When a transport robot enters a cart's tunnel slightly off line, the side of its hood can scrape the cart's frame. This part takes the scraping in place of the thin side sheet behind it. That sheet is 1.5 mm stainless steel, and its straight upper strip is 1,440 mm long and 37 mm high, with its outer face 301 mm from the vehicle's centre line. The part may stand out by up to 5 mm. A cart on its castors gives way at about 150 N. Disinfectant is wiped over it daily, and 160 are needed a year.

The wearing face has to stand proud of the sheet along its whole straight edge, so I cover the strip fully, 1,440 × 37 mm. A thickness of 2 mm puts the face 303 mm from the centre line and uses less than half of the room allowed.

It is 304, like the sheet behind it, so the two weld together and stand the same disinfectant. Nine 5 mm holes, 175 mm apart, are filled with plug welds and brushed flush. No screw heads are left to catch on a cart. The outer holes lie 20 mm from the ends, which keeps the ends down. The nine plugs have 177 mm² in all, so 150 N shears them with less than 1 MPa.

The outline and holes are laser cut, with 3 mm corner radii.

The sheet stops where the band does, and the hood's wall beyond them lies 299.5 mm from the centre line. With square ends, a cart's frame that slides along the wall would catch on a step of 3.5 mm. So each end gets a weld bead across band and sheet, carried round the corners, and bead and band are ground together to a 45° slope from the wall up to the wearing face. The slope takes 1.5 mm off the band's edge, and the bead makes the lower 2 mm. The wall runs straight for another 10 mm there, so the bead has room.

Between the plugs, the joint's top and bottom edges would stay open. Disinfectant would creep in there and stay, and could pit the 304. After brushing, both edges are sealed from one weld bead to the other with a thin bead of neutral-cure silicone. It stays behind the wearing face, so that carts don't rub it off. Where it comes loose, it has to be renewed.

CAD program (build123d, mm):

```python
"""Band. Its back is at z = 0, 301 from the vehicle's centre line; x runs along the vehicle from the band's middle."""

from build123d import *

WIDTH = 606
CORNER_X = 210
SLOT_Y = 720
HOOD_R = 87.5
HOOD_T = 2
HOOD_EDGE = 225
HOOD_X = CORNER_X + HOOD_R + HOOD_T
APRON_T = 1.5
APRON_TOP = 262
BAND_T = WIDTH / 2 - HOOD_X - APRON_T
END_SLOPE = 1.5  # at 45 degrees; a weld bead carries it on down to the hood's wall
BAND_PLUG_D, BAND_PLUGS = 5, [(175 * k, 0) for k in range(-4, 5)]
CENTRE = [(0, 0)]
CUT = Mode.SUBTRACT


def disc(d, z0, z1, at=CENTRE, mode=Mode.ADD, plane=Plane.XY):
    with Locations(*[plane.location * Pos(u, v, (z0 + z1) / 2) for u, v in at]):
        Cylinder(d / 2, abs(z1 - z0), mode=mode)


def holes(d, z0, z1, at=CENTRE, plane=Plane.XY):
    disc(d, z0, z1, at, CUT, plane)


def slab(w, l, r, z0, z1, at=CENTRE, mode=Mode.ADD, plane=Plane.XY):
    with BuildSketch(plane.offset(z0)) as outline:
        with Locations(*at):
            RectangleRounded(w, l, r)
    extrude(outline.sketch, amount=z1 - z0, dir=plane.z_dir, mode=mode)


# After brushing, silicone seals the top and bottom edges
with BuildPart() as part:
    slab(2 * SLOT_Y, APRON_TOP - HOOD_EDGE, 3, 0, BAND_T)
    holes(BAND_PLUG_D, 0, BAND_T, BAND_PLUGS)
    with BuildSketch(Plane.XZ):
        for s in (1, -1):
            Polygon((s * SLOT_Y, BAND_T), (s * SLOT_Y, BAND_T - END_SLOPE), (s * (SLOT_Y - END_SLOPE), BAND_T), align=None)
    extrude(amount=APRON_TOP - HOOD_EDGE, both=True, mode=CUT)

result = part.part
```
